Design the arm that holds a push bar and touch screen on two upright posts. Origin: the arm's underside, midway between the posts; x forward, z up.

- Posts: 25 mm, at x = ±48. A separate clamp half closes from +y with four M6 at x = ±29, z = 8.5 and 25.5.
- Shells of 47 mm radius turn about x = 0, y = ±70. Stay 8 mm clear.
- Push bar: 30 mm, along y at x = 304, z = -24. A lower half ring closes on it with two M4, 39 apart.
- Screen: seat tilted 20 degrees forward, middle at x = 266.5, z = 16.25. M4 at -5 and 17 along the slope, y = ±11; cable entry at -28.
- A 4 mm cable leaves the front post at z = 11. Hide it and its 18 × 9 × 5 connector, reachable from +y.

Loads at the bar: 250 N down at y = 120, or 100 N backward. Wiped with disinfectant. 300 a year.

Post seats, bar seat and tilted screen seat must agree with each other, so the arm is milled from one piece of 6061 and painted.

It is 34 high and 40 wide. Behind x = 66 only the -y half remains, to meet the clamp half. Between the posts the plan is cut back to 57 mm from each shell's axis, which clears the shells by 10. Forward of x = 208 the underside drops 11 degrees to a half ring of 25 mm radius round the bar.

The weakest section is beside the front post, where 7.5 × 34 mm is left. In bending, 250 N × 256 mm / 1,445 mm³ = 44 MPa, without help from the clamp half. The off-centre load adds twist, so this place is to be tested.

A channel 12 high, open to +y, runs from x = 52 to 244 and holds cable and connector. A recess 1.5 deep round it takes a flush cover on three M3 screws. This recess starts at x = 66, where the clamp half ends, and runs out there with square corners. Started at x = 74, it would leave a window 8 long and 12 high, which shows the cable and lets disinfectant in. The cover's designer is asked for a cover 180.5 long, square at that end too, which leaves 0.25 of play at each end of the recess. A 10 mm hole leads up to the screen.

CAD program (CadQuery, mm):

```python
"""Arm."""

import math
import cadquery as cq

TOWER_X, LAMP_Y, POST_PITCH = -48, 70, 96
POST_D = 25
ARM_Z, ARM_H, ARM_W, WAIST_R = 987, 34, 40, 57
ARM_KNEE_X, ARM_DROOP, CLAMP_END, CLAMP_GAP = 160, 11, 18, 1
ARM_SCREWS = [(x, z) for x in (-29, 29) for z in (8.5, 25.5)]  # from the arm's origin
BAR_X = 256
BAR_Z = 963
BAR_D = 30
RING_R, BAR_SCREW_PITCH = 25, 39
SCREEN_BACK = 49
SCREEN_TILT = 20
SCREEN_CABLE_X = -28
ARM_CABLE_HOLE = (10, 17)
SCREEN_SCREWS = [(x, y) for x in (-5, 17) for y in (-11, 11)]
CHANNEL_X, CHANNEL_Z, CHANNEL_W, CHANNEL_Y, ARM_COVER_T = (52, 244), 11, 12, -6, 1.5
ARM_COVER_SCREWS = [(x, 24) for x in (84, 140, 196)]
LAMPS = [(TOWER_X, -LAMP_Y), (TOWER_X, LAMP_Y)]
POSTS = [(TOWER_X + POST_PITCH / 2, 0), (TOWER_X - POST_PITCH / 2, 0)]
RING_AT = (BAR_X - TOWER_X, BAR_Z - ARM_Z)  # from the arm's origin
SEAT = cq.Location((RING_AT[0], 0, RING_AT[1]), (0, SCREEN_TILT, 0)) * cq.Location((-SCREEN_BACK, 0, RING_R))


def polar(r, angle, at=(0, 0)):
    return at[0] + r * math.cos(math.radians(angle)), at[1] + r * math.sin(math.radians(angle))


def blind(d, thread, drilled):
    """A blind tapped hole going down from z = 0: the thread, then the tap drill and its point."""
    core = {3: 2.5, 4: 3.3, 6: 5}[d] / 2
    return (
        cq.Workplane("XZ")
        .polyline([(0, 0), (d / 2, 0), (d / 2, -thread), (core, -thread), (core, -drilled), (0, -drilled - 0.6 * core)])
        .close()
        .revolve(360, (0, 0, 0), (0, 1, 0))
        .val()
    )


CAP_LAMPS = [(0, y) for x, y in LAMPS]
CAP_POSTS = [(x - TOWER_X, 0) for x, y in POSTS]
ARM_REAR, ARM_STEP = -POST_PITCH / 2 - ARM_W / 2, POST_PITCH / 2 + CLAMP_END
BAR_SCREWS = [(RING_AT[0] + way * BAR_SCREW_PITCH / 2, 0) for way in (-1, 1)]
ARM_TAPS = {"clamp": (6, 12, 15), "bar": (4, 8, 10), "screen": (4, 10, 13), "cover": (3, 8, 10)}


def nearest(x, y, z):
    return cq.selectors.NearestToPointSelector((x, y, z))


def arm_profile():
    """The arm from the side: level, then down under the screen's seat to the upper half of the crossbar's ring."""
    x, z = RING_AT
    tangent, knee = polar(RING_R, 90 - SCREEN_TILT, RING_AT), ARM_KNEE_X - TOWER_X
    brow = tangent[0] - (ARM_H - tangent[1]) / math.tan(math.radians(SCREEN_TILT))
    split = z + CLAMP_GAP / 2
    bore = math.sqrt((BAR_D / 2) ** 2 - (CLAMP_GAP / 2) ** 2)
    rim = math.sqrt(RING_R**2 - (CLAMP_GAP / 2) ** 2)
    # where the drooping underside runs into the ring
    droop = math.radians(ARM_DROOP)
    along = (x - knee) * math.cos(droop) - z * math.sin(droop)
    aside = (x - knee) * math.sin(droop) + z * math.cos(droop)
    throat = polar(along - math.sqrt(RING_R**2 - aside**2), -ARM_DROOP, (knee, 0))
    return (
        cq.Workplane("XZ", origin=(0, ARM_W / 2, 0))
        .moveTo(ARM_REAR, 0)
        .lineTo(knee, 0)
        .lineTo(*throat)
        .threePointArc(polar(RING_R, 170, RING_AT), (x - rim, split))
        .lineTo(x - bore, split)
        .threePointArc((x, z + BAR_D / 2), (x + bore, split))
        .lineTo(x + rim, split)
        .threePointArc(polar(RING_R, 35, RING_AT), tangent)
        .lineTo(brow, ARM_H)
        .lineTo(ARM_REAR, ARM_H)
        .close()
        .extrude(ARM_W)
        .edges(nearest(knee, 0, 0))
        .fillet(60)
        .edges(nearest(brow, 0, ARM_H))
        .fillet(30)
        .edges(nearest(throat[0], 0, throat[1]))
        .fillet(6.5)
    )


def arm_plan():
    """The arm from above: round behind the rear post, and waisted between the shells."""
    start, end = -POST_PITCH / 2, RING_AT[0] + 2 * RING_R
    waist = cq.Workplane("XY").pushPoints(CAP_LAMPS).circle(WAIST_R).extrude(2 * ARM_H, both=True)
    return (
        cq.Workplane("XY")
        .center((start + end) / 2, 0)
        .slot2D(end - start + ARM_W, ARM_W)
        .extrude(2 * ARM_H, both=True)
        .cut(waist)
    )


def arm_channel():
    return (
        cq.Workplane("XZ", origin=(0, CHANNEL_Y, 0))
        .center(sum(CHANNEL_X) / 2, CHANNEL_Z)
        .slot2D(CHANNEL_X[1] - CHANNEL_X[0], CHANNEL_W)
        .extrude(-ARM_W)
    )


def arm_cover_recess():
    """The cover's recess: it starts square where the clamp half ends, so that no channel shows."""
    start, knee, end, top = ARM_STEP, ARM_KNEE_X - TOWER_X, CHANNEL_X[1] + 3, ARM_H - 4
    return (
        cq.Workplane("XZ", origin=(0, ARM_W / 2, 0))
        .polyline([(start, 2.5), (end, 2.5), (end, CHANNEL_Z + 8.5), (knee, top), (start, top)])
        .close()
        .extrude(ARM_COVER_T)
        .edges("|Y and >X")
        .fillet(3.5)
        .edges(nearest(knee, (ARM_W - ARM_COVER_T) / 2, top))
        .fillet(10)
    )


def far_side(y, points):
    """Places at (x, z) with their z toward +y."""
    return [cq.Location((x, y, z), (-90, 0, 0)) for x, z in points]


arm = arm_profile().intersect(arm_plan())
arm = arm.cut(
    cq.Workplane("XY")
    .box(2 * POST_PITCH, ARM_W, 3 * ARM_H, centered=(False, False, True))
    .translate((ARM_STEP - 2 * POST_PITCH, -CLAMP_GAP / 2, 0))
)
arm = arm.cut(cq.Workplane("XY").pushPoints(CAP_POSTS).circle(POST_D / 2).extrude(2 * ARM_H, both=True))
arm = arm.cut(arm_channel())
arm = arm.cut(arm_cover_recess())
arm = arm.cut(
    cq.Workplane(cq.Plane(SEAT))
    .center(SCREEN_CABLE_X, 0)
    .circle(ARM_CABLE_HOLE[0] / 2)
    .extrude(-ARM_CABLE_HOLE[1])
)

tapped = {
    "clamp": far_side(-CLAMP_GAP / 2, ARM_SCREWS),
    "cover": far_side(ARM_W / 2 - ARM_COVER_T, ARM_COVER_SCREWS),
    "bar": [cq.Location((x, y, RING_AT[1] + CLAMP_GAP / 2), (180, 0, 0)) for x, y in BAR_SCREWS],
    "screen": [SEAT * cq.Location((x, y, 0)) for x, y in SCREEN_SCREWS],
}
for name, places in tapped.items():
    tool = blind(*ARM_TAPS[name])
    for place in places:
        arm = arm.cut(tool.moved(place))

result = arm
```
